A felling head's folding finger is a 12 mm curved face strip, 160 mm wide and narrowing to 136 at the tip, backed by two of these ribs, hinged on an 80 mm hub. From the hub's centre in mm, the strip follows (−334, 407), (35, −272) with a 213 mm radius, and (277, −149); the spring's 14 mm pin is at (63, −46). When clamping, each rib takes 20 kN across the tip and leans on a heel bar that lies along the line from hub to strip end, 240 to 305 mm out; after folding 70° clockwise it must meet a fixed stop, whose face is square to a line at −39° from the x axis, 62 mm from the hub's centre, and runs from 75 to 115 mm to the left of that line. Yearly need: 300.

The rib is a lever with the hub in the middle, loaded edgewise, so it is cut from 12 mm S355 plate. Its back follows the strip, which is welded to it and works as a flange.

The outer end works hardest. At 100 mm from the tip the moment is 20 × 0.1 = 2 kNm and the rib is only about 36 mm deep. With half the strip's width it sees roughly 300 MPa, close to the steel's 355. Beyond the rib's end the strip is alone. With a rib that stopped 44 mm short of the strip's end, 20 × 0.044 = 0.88 kNm on 70 × 12 mm would be about 520 MPa, so full force on the very tip would bend it. The rib therefore runs on, along the line of its inner edge, to 15 mm from the strip's end, where it is still 11 mm deep; 20 × 0.015 = 0.3 kNm leaves the strip at about 180 MPa. Full force on the very tip is still to be tested.

Clamping stretches the inner edge. That edge therefore runs past the hub on a 62 mm radius and into the heel through a 100 mm blend, with no notch to start a crack. The heel presses on its bar with 20 × 527 / 272 = 39 kN, over 65 × 12 mm: 50 MPa.

Next to the hub the inner edge is straight for nearly 120 mm. After the 70° fold this flat lies fully on the stop.

CAD program (build123d, mm):

```python
"""Left finger rib.

The origin is the pivot of the arm that carries the finger; the hub's centre is left_elbow, at (-409, -61).
"""

import math
from build123d import *

def polar(radius, angle, centre=(0, 0)):
    return (centre[0] + radius * math.cos(math.radians(angle)), centre[1] + radius * math.sin(math.radians(angle)))


def around(centre, radius):
    """A corner of an outline that wraps a circle; a negative radius is a hollow in an anticlockwise list, and a convex round in a clockwise one like this rib's."""
    return (*centre, radius, "around")


plate_t = 12
weld_gap = 0.2
housing_top = 287
rear_x, rear_t, back_knee_z, back_foot_x = 365, 30, 1090, 624
deck_1_z = 1230
elbow_travel = 70
left_elbow = (-409, -61)
finger_hub_d = 80
left_finger_face = [(-743, 346), (-374, -333, 213), (-132, -210)]
left_finger_belly = [(-726, 338), (-520, 130, 500)]
rib_hub_r = 62
heel_root = 105
heel_blend = 100
fold_edge_length = 120
left_fold_stop = -39
spring_pin_d = 14
spring_crank = 78
spring_reach = 330
spring_lead = 32
left_spring_aim = -4
ring_x = rear_x + rear_t


def outline(corners):
    """A face through corners: (x, y) is sharp, (x, y, r) is rounded, and around() wraps a circle, in anticlockwise lists."""
    points = [Vector(*c[:2]) for c in corners]
    wraps = [c[2] if len(c) == 4 else 0 for c in corners]
    count, ways = len(corners), []
    for k in range(count):
        step = points[(k + 1) % count] - points[k]
        angle = math.atan2(step.Y, step.X) + math.asin((wraps[k] - wraps[(k + 1) % count]) / step.length)
        ways.append(Vector(math.cos(angle), math.sin(angle)))
    ends = []
    for k, corner in enumerate(corners):
        come, go = ways[k - 1], ways[k]
        if wraps[k]:
            ends.append([points[k] + Vector(way.Y, -way.X) * wraps[k] for way in (come, go)])
        else:
            back = corner[2] * math.tan(math.radians(come.get_angle(go)) / 2) if len(corner) == 3 else 0
            ends.append([points[k] - come * back, points[k] + go * back])
    edges = []
    for k, (start, end) in enumerate(ends):
        if (end - start).length > 1e-6:
            edges.append(Edge.make_tangent_arc(start, ways[k - 1], end))
        edges.append(Edge.make_line(end, ends[(k + 1) % count][0]))
    face = Face(Wire(edges))
    return face if face.normal_at().Z > 0 else -face


def frame_of(x0, x1, y0, y1, radius=0):
    return outline([(x0, y0, radius), (x1, y0, radius), (x1, y1, radius), (x0, y1, radius)])


def drill(places, d):
    with Locations(*places):
        Hole(d / 2)


def upright(start, end):
    """The place of a plate that stands on the line from start to end, with its thickness to the right of it."""
    way = (Vector(*end[:2]) - Vector(*start[:2])).normalized()
    return Plane((*start[:2], 0), way, (way.Y, -way.X, 0)).location


def lengthwise(y):
    """The place of a plate that is drawn in x and z; its thickness runs from y toward the left."""
    return upright((0, y), (1, y))


class Bent:
    """The section of a bent or rolled plate: a path of (x, y, radius) along one face, with the metal on its right.

    The blank is drawn with x along the developed path and y along the bend lines.
    """

    def __init__(self, path, t, place=Location()):
        self.path, self.t = path, t
        points = [Vector(*p[:2]) for p in path]
        self.ways = [(b - a).normalized() for a, b in zip(points, points[1:])]
        self.flats, self.bends = [], []
        start, run = points[0], 0
        for corner, point, come, go in zip(path[1:], points[1:], self.ways, self.ways[1:]):
            turn = math.degrees(math.atan2(come.cross(go).Z, come.dot(go)))
            back = corner[2] * math.tan(math.radians(abs(turn)) / 2)
            inner = corner[2] - t * (turn < 0)
            k = 0.38 if inner <= t else 0.43 if inner <= 3 * t else 0.5
            flat, allowance = (point - come * back - start).dot(come), math.radians(abs(turn)) * (inner + k * t)
            self.flats.append((run, run + flat, start, come))
            self.bends.append((run + flat, run + flat + allowance, -turn, inner, k))
            start, run = point + go * back, run + flat + allowance
        self.length = run + (points[-1] - start).dot(self.ways[-1])
        self.flats.append((run, self.length, start, self.ways[-1]))
        self.frame, self.place = place, place * upright(path[0], path[1])

    def at(self, run, back=0):
        """The point so far along the path, and so far behind its face."""
        for k, (first, last, start, way) in enumerate(self.flats):
            right = Vector(way.Y, -way.X)
            if run <= last or k == len(self.bends):
                point = start + way * (run - first) + right * back
                break
            begin, end, angle, inner, _ = self.bends[k]
            if run <= end:
                radius = inner + self.t if angle > 0 else -inner
                centre = start + way * (last - first) + right * radius
                point = centre + (right * (back - radius)).rotate(Axis.Z, -angle * (run - begin) / (end - begin))
                break
        return (point.X, point.Y)

    def run_to(self, x, y):
        """How far along the path the flat nearest to a point passes it."""
        runs = [min(max(first + (Vector(x, y) - start).dot(way), first), last) for first, last, start, way in self.flats]
        return min(runs, key=lambda run: math.dist(self.at(run), (x, y)))

    def edge(self, back=0, first=0, last=None):
        """The corners of a line that follows the path, so far behind its face."""
        last = self.length if last is None else last
        corners = [self.at(first, back)]
        for corner, come, go, bend in zip(self.path[1:], self.ways, self.ways[1:], self.bends):
            if first <= bend[0] + 1e-6 and bend[1] <= last + 1e-6:
                shift = Vector(come.Y + go.Y, -come.X - go.X) * (back / (1 + come.dot(go)))
                corners.append((corner[0] + shift.X, corner[1] + shift.Y, corner[2] - math.copysign(1, bend[2]) * back))
        return [*corners, self.at(last, back)]

    def folded(self, x, y, z):
        """The place, in the bent piece, of a point on one of the blank's flats."""
        first, _, start, way = min(self.flats, key=lambda flat: max(flat[0] - x, x - flat[1]))
        return upright(*self.path[:2]).inverse() * upright(tuple(start), tuple(start + way)) * Pos(x - first, y, z)

    def fold(self, blank):
        """The blank, bent along its lines."""
        blank = blank.faces()[0]
        box = blank.bounding_box()

        def strip(face, first, last):
            common = face & frame_of(first, last, box.min.Y - 1, box.max.Y + 1) if last - first > 1e-4 else None
            return common.faces() if common else []

        def rung(face, x):
            ys = [v.Y for v in face.vertices() if abs(v.X - x) < 1e-4]
            return min(ys), max(ys)

        parts, place = [], Location()
        for k, (first, last, *_) in enumerate(self.flats):
            parts += [place * Solid.extrude(face, (0, 0, self.t)) for face in strip(blank, first - 50 * (k == 0), last + 50 * (k == len(self.bends)))]
            if k == len(self.bends):
                break
            begin, end, angle, inner, _ = self.bends[k]
            centre = Pos(begin, 0, self.t + inner if angle > 0 else -inner)

            def swung(x):
                return place * centre * Rot(Y=-angle * (x - begin) / (end - begin)) * centre.inverse()

            def section(x, y0, y1):
                return swung(x) * Face(Wire.make_polygon([(begin, y0, 0), (begin, y1, 0), (begin, y1, self.t), (begin, y0, self.t)]))

            kinks = sorted({round(v.X, 5) for v in blank.vertices() if begin + 0.01 < v.X < end - 0.01})
            for a, b in zip([begin, *kinks], [*kinks, end]):
                for face in strip(blank, a, b):
                    near, far = rung(face, a), rung(face, b)
                    if math.dist(near, far) < 1e-4:
                        line = Axis((place * centre).position, (place * Pos(0, -math.copysign(1, angle), 0)).position - place.position)
                        parts.append(Solid.revolve(section(a, *near), abs(angle) * (b - a) / (end - begin), line))
                    else:
                        stations = [(a + (b - a) * n / 8, *[p + (q - p) * n / 8 for p, q in zip(near, far)]) for n in range(9)]
                        parts.append(Solid.make_loft([section(*station).outer_wire() for station in stations]))
            place = swung(end) * Pos(begin - end, 0)
        self.blank = blank
        return parts[0].fuse(*parts[1:], tol=1e-4).clean()


def heading(start, end):
    return math.degrees(math.atan2(end[1] - start[1], end[0] - start[0]))


back = Bent([(back_foot_x + plate_t, housing_top + 3.5), (ring_x, back_knee_z, 40), (ring_x, deck_1_z)][::-1], plate_t, lengthwise(0))
left_face = Bent(left_finger_face, plate_t)


def spring_ends(elbow, aim, side):
    """The spring's pin on the finger, and its pin on the inner arm."""
    return polar(spring_crank, aim + side * spring_lead, elbow), polar(spring_reach, aim, elbow)


left_spring = spring_ends(left_elbow, left_spring_aim, -1)
left_tail = left_face.at(left_face.length)
left_heel_way = heading(left_elbow, left_tail)  # the heel's edge points at the hub's centre


def finger_rib(back, belly, elbow, stop_angle, side, spring, *heel_corner):
    """From the tail along the face strip, and back along the belly. Clamping stretches that edge, so it runs past the hub and into the heel without a notch."""
    edge_angle = stop_angle - side * elbow_travel
    fold_edge = (*polar(fold_edge_length, edge_angle - side * 90, polar(rib_hub_r, edge_angle, elbow)), 10)
    with BuildPart() as piece:
        extrude(outline([*back, *belly, fold_edge, around(elbow, side * rib_hub_r), *heel_corner]), plate_t)
        drill([elbow], finger_hub_d + weld_gap)
        drill([spring[0]], spring_pin_d + weld_gap)
    return piece.part


def make_left_finger_rib():
    back = left_face.edge(0, 15)[::-1]  # over the last 15 mm the strip is alone
    return finger_rib(back, left_finger_belly, left_elbow, left_fold_stop, -1, left_spring, (*polar(heel_root, left_heel_way, left_elbow), heel_blend))


result = make_left_finger_rib()
```
